This is the end segment of a prosthetic thumb, 29 mm from joint to tip with its rubber pad. Datum: the joint axis; x toward the back, z toward the tip.

It turns on an 8 mm wide metal tongue of 3.2 mm radius, by a pin held in two steel rings, 6 mm across and 2.9 mm long, which start 4.25 mm either side of the middle. A second pin, 2.5 mm across, lies at x = -6.9, z = 4, and spans y = -9 to 8. The drive pulls on its middle through a link head 6.4 mm wide. A steel link, 1.5 mm thick with an eye of 2.6 mm radius, hangs on it at y = -6.8 to -8.3.

The soft pad is glued on, and forms the palm side from about z = 11 and the whole tip. The pad takes 40 N at z = 16, which puts about 420 N on the drive's pin. The steel link pushes on that pin's end, against the drive's pull, with up to about 320 N. It is a visible part. 400 a year.

The segment is a fork with an 8.3 mm gap, which clears the tongue and the link head. It is 17.2 mm wide, so each cheek has about 4.4 mm, enough to sink the 2.9 mm steel rings into 6 mm holes.

On one side the cheek is recessed to y = -6.6, so the steel link lies within the thumb's width, and the ring there stands about 0.5 mm proud. The skin is rounded, though, so the palm edge of the link's eye stands up to 0.6 mm out of it, and the pin's end about 0.5 mm. The drive's pin then has 2.3 mm of nylon on that side and 3.7 mm on the other. The link pushes outside the thin cheek, so the two don't share evenly. With the thumb open, about 370 N of pull against 320 N of push puts some 190 N on the 2.3 mm, or 33 MPa, and 235 N on the 3.7 mm, or 25 MPa.

That load is why I mould it in glass-filled nylon, even at 400 a year. Fork and pocket both open toward the palm, so one side core forms them.

Under the pad the segment shrinks to a tongue about 6 mm wide, which the rubber wraps on both sides and over the end. A 3.6 mm pocket cores it out, so thick nylon doesn't sink. Both cheeks are reamed together, then lacquered.

CAD program (FreeCAD, mm):

```python
"""Thumb tip."""

import math

import FreeCAD as App
import Part
from FreeCAD import Vector

THUMB_TIP = 29
THUMB_CRANK = (8, -60)
DRIVE_PIN_D = 2.5
CHEEK_INSERT_D = 6
CHANNEL = 8.3
PAD_TIP = 6.5
BONE_HALF = 4
DRAFT = 1
THUMB_ROD_Y = -6.8
THUMB_TIP_ROWS = [(-7, -12, 6, -8.6, 8.6, 4), (5, -12, 6.2, -8.6, 8.6, 3.5), (14, -11, 4.8, -8.2, 8.2, 2.6), (THUMB_TIP - 7, -10.6, 2.6, -7.4, 7.4, 2.2)]
THUMB_PAD_FROM, THUMB_PAD_BACK, THUMB_BELLY = 11, 0.5, -7.5


def polar(radius, angle):
    """(x, z) of a point, its angle counted from +Z toward +X."""
    return radius * math.sin(math.radians(angle)), radius * math.cos(math.radians(angle))


def outline(corners):
    """A wire round (u, v, radius) circles, taken anticlockwise; radius 0 is a sharp corner, a negative one a hollow."""
    rings = [(Vector(c[0], c[1], 0), c[2] if len(c) > 2 else 0) for c in corners]
    lines = []
    for (a, ra), (b, rb) in zip(rings, rings[1:] + rings[:1]):
        way = b - a
        angle = math.atan2(way.y, way.x) - math.acos((ra - rb) / way.Length)
        out = Vector(math.cos(angle), math.sin(angle), 0)
        lines.append((a + out * ra, b + out * rb, out))
    edges = []
    for (a, b, out), (c, _, after), (centre, r) in zip(lines, lines[1:] + lines[:1], rings[1:] + rings[:1]):
        edges.append(Part.LineSegment(a, b).toShape())
        if r:
            edges.append(Part.Arc(b, centre + (out + after).normalize() * r, c).toShape())
    return Part.Wire(edges)


def along_y(corners, y0, y1):
    """A prism of an (x, z) outline."""
    wire = outline(corners)
    wire.Placement = App.Placement(Vector(0, y0, 0), App.Rotation(Vector(1, 0, 0), 90))
    return Part.Face(wire).extrude(Vector(0, y1 - y0, 0))


def along_z(corners, z0, z1):
    """A prism of an (x, y) outline."""
    wire = outline(corners)
    wire.Placement = App.Placement(Vector(0, 0, z0), App.Rotation())
    return Part.Face(wire).extrude(Vector(0, 0, z1 - z0))


def drafted(corners, width, x=6):
    """The room that a side core leaves: an (x, z) outline, of that width at x and wider toward the palm."""
    half = [width / 2 + (x - end) * math.tan(math.radians(0.6)) for end in (-40, 15)]
    return along_y(corners, -10, 10).common(along_z([(-40, -half[0]), (15, -half[1]), (15, half[1]), (-40, half[0])], -60, 60))


def even(rows, count):
    """Rows at even steps, on curves that pass through the given ones and never overshoot them."""
    steps = [math.hypot(b[0] - a[0], max(abs(v - u) for u, v in zip(a[1:5], b[1:5]))) for a, b in zip(rows, rows[1:])]
    rates = [[(v - u) / h for u, v in zip(a, b)] for a, b, h in zip(rows, rows[1:], steps)]
    slopes = [rates[0], *([2 * p * q / (p + q) if p * q > 0 else 0 for p, q in zip(a, b)] for a, b in zip(rates, rates[1:])), rates[-1]]
    run, out = [0], []
    for h in steps:
        run.append(run[-1] + h)
    for i in range(count):
        s = i * run[-1] / (count - 1)
        k = max(j for j in range(len(steps)) if run[j] <= s)
        t, h = (s - run[k]) / steps[k], steps[k]
        out.append([(1 + 2 * t) * (1 - t) ** 2 * a + t * (1 - t) ** 2 * h * p + t * t * (3 - 2 * t) * b + t * t * (t - 1) * h * q
                    for a, b, p, q in zip(rows[k], rows[k + 1], slopes[k], slopes[k + 1])])
    return out


def spline(through, start, end):
    """A cubic spline through points at even parameters, with the given end derivatives."""
    last = len(through) - 1
    slopes = [start] + [Vector(0, 0, 0)] * (last - 1) + [end]
    for _ in range(40):
        for k in range(1, last):
            slopes[k] = ((through[k + 1] - through[k - 1]) * 3 - slopes[k - 1] - slopes[k + 1]) * 0.25
    poles = [through[0], through[0] + start * (1 / 3)]
    for k in range(1, last):
        poles.append((through[k] + slopes[k] * (1 / 3)) * 2 - through[k + 1] + slopes[k + 1] * (1 / 3))
    poles += [through[-1] - end * (1 / 3), through[-1]]
    curve = Part.BSplineCurve()
    curve.buildFromPolesMultsKnots(poles, [4] + [1] * (last - 1) + [4], [float(k) for k in range(last + 1)], False, 3)
    return curve.toShape()


def section(row, draft=0, points=12):
    """The outline of a row: two halves that meet on its middle plane and lean in from there by the draft."""
    z, x0, x1, y0, y1, n = row
    x, y, half = (x0 + x1) / 2, (y0 + y1) / 2, (x1 - x0) / 2
    edges = []
    for wide in (y1 - y, y0 - y):
        lean, fine = math.tan(math.radians(draft)) * abs(wide), []
        for k in range(401):
            c, s = math.cos(k * math.pi / 400), abs(math.sin(k * math.pi / 400))
            r = (abs(c) ** n + s**n) ** (-1 / n)
            fine.append(Vector(x + (half - lean * s * r) * c * r, y + wide * s * r, z))
        run = [0]
        for a, b in zip(fine, fine[1:]):
            run.append(run[-1] + (b - a).Length)
        through = [fine[0]]
        for k in range(1, points):
            s = run[-1] * k / points
            i = max(j for j in range(400) if run[j] <= s)
            through.append(fine[i] + (fine[i + 1] - fine[i]) * ((s - run[i]) / (run[i + 1] - run[i])))
        through.append(fine[-1])
        ways = [Vector(-lean, way * wide, 0).normalize() * (run[-1] / points) for way in (1, -1)]
        edges.append(spline(through, *ways))
    return Part.Wire(edges)


def skin(rows, dome, draft=0):
    """A smooth solid along Z through rows; a dome closes its top."""
    rows = list(rows)
    z, x0, x1, y0, y1, n = rows[-1]
    x, y = (x0 + x1) / 2, (y0 + y1) / 2
    for angle in (15, 30, 45, 60, 72, 83):
        f = math.cos(math.radians(angle))
        rows.append((z + dome * math.sin(math.radians(angle)), x + (x0 - x) * f, x + (x1 - x) * f, y + (y0 - y) * f, y + (y1 - y) * f, n))
    return Part.makeLoft([section(row, draft) for row in even(rows, 24)], True, False, False, 8)


def cross_hole(point, d, half):
    """A reamed hole across a finger."""
    return Part.makeCylinder(d / 2, 2 * half, Vector(point[0], half, point[1]), Vector(0, -1, 0))


def bone(tip, belly):
    """The tongue of an end segment that its pad is glued over."""
    half = BONE_HALF
    wires = []
    for x, flare in ((belly, -0.5), (29, 1.5)):
        wire = outline([(-half - flare, 0, 0), (half + flare, 0, 0), (0, tip - PAD_TIP - 5.5, half - 1 + flare)])
        wire.Placement = App.Placement(Vector(x, 0, 0), App.Rotation(Vector(1, 1, 1), 120))
        wires.append(wire)
    return Part.makeLoft(wires, True, True)


def pad_zone(tip, start, back, belly):
    """Where an end segment is rubber: its palm side and its tip."""
    nail = tip - PAD_TIP
    zone = [(-20, start - 1.5, 0), (back - 1.5, start + 2, 1.5), (back + 3, nail - 3, -3), (20, nail + 2, 0), (20, 60, 0), (-20, 60, 0)]
    return along_y(zone, -12, 12).cut(bone(tip, belly))


THUMB_TIP_HOLES = [cross_hole((0, 0), CHEEK_INSERT_D, 9), cross_hole(polar(*THUMB_CRANK), DRIVE_PIN_D, 9)]


def thumb_tip_form():
    form = skin(THUMB_TIP_ROWS, dome=7, draft=DRAFT)
    form = form.common(along_y([(0, 0, 5.4), (12, 10, 0), (12, 40, 0), (-16, 40, 0), (-16, 16, 0), (*polar(*THUMB_CRANK), 3.4)], -12, 12))
    form = form.cut(along_y([(-20, -10), (4.2, -10), (0, 0, 4.2), (*polar(*THUMB_CRANK), 3.7), (-20, 4)], -12, THUMB_ROD_Y + 0.2))  # recess for the link
    return form.cut(pad_zone(THUMB_TIP, THUMB_PAD_FROM, THUMB_PAD_BACK, THUMB_BELLY))


def thumb_tip_rooms():
    """The fork for the knuckle, and the pocket that cores out the bone."""
    return [drafted([(-26, -10), (12, -10), (12, -1), (3.6, 2.6), (2.4, 8, 1), (-26, 9.4)], CHANNEL), drafted([(-26, 10.6), (3, 11), (2, 17.4), (-26, 17.8)], 3.6, 2)]


tip = thumb_tip_form()
for room in thumb_tip_rooms() + THUMB_TIP_HOLES:
    tip = tip.cut(room)

result = tip.removeSplitter()
Part.show(result)
```
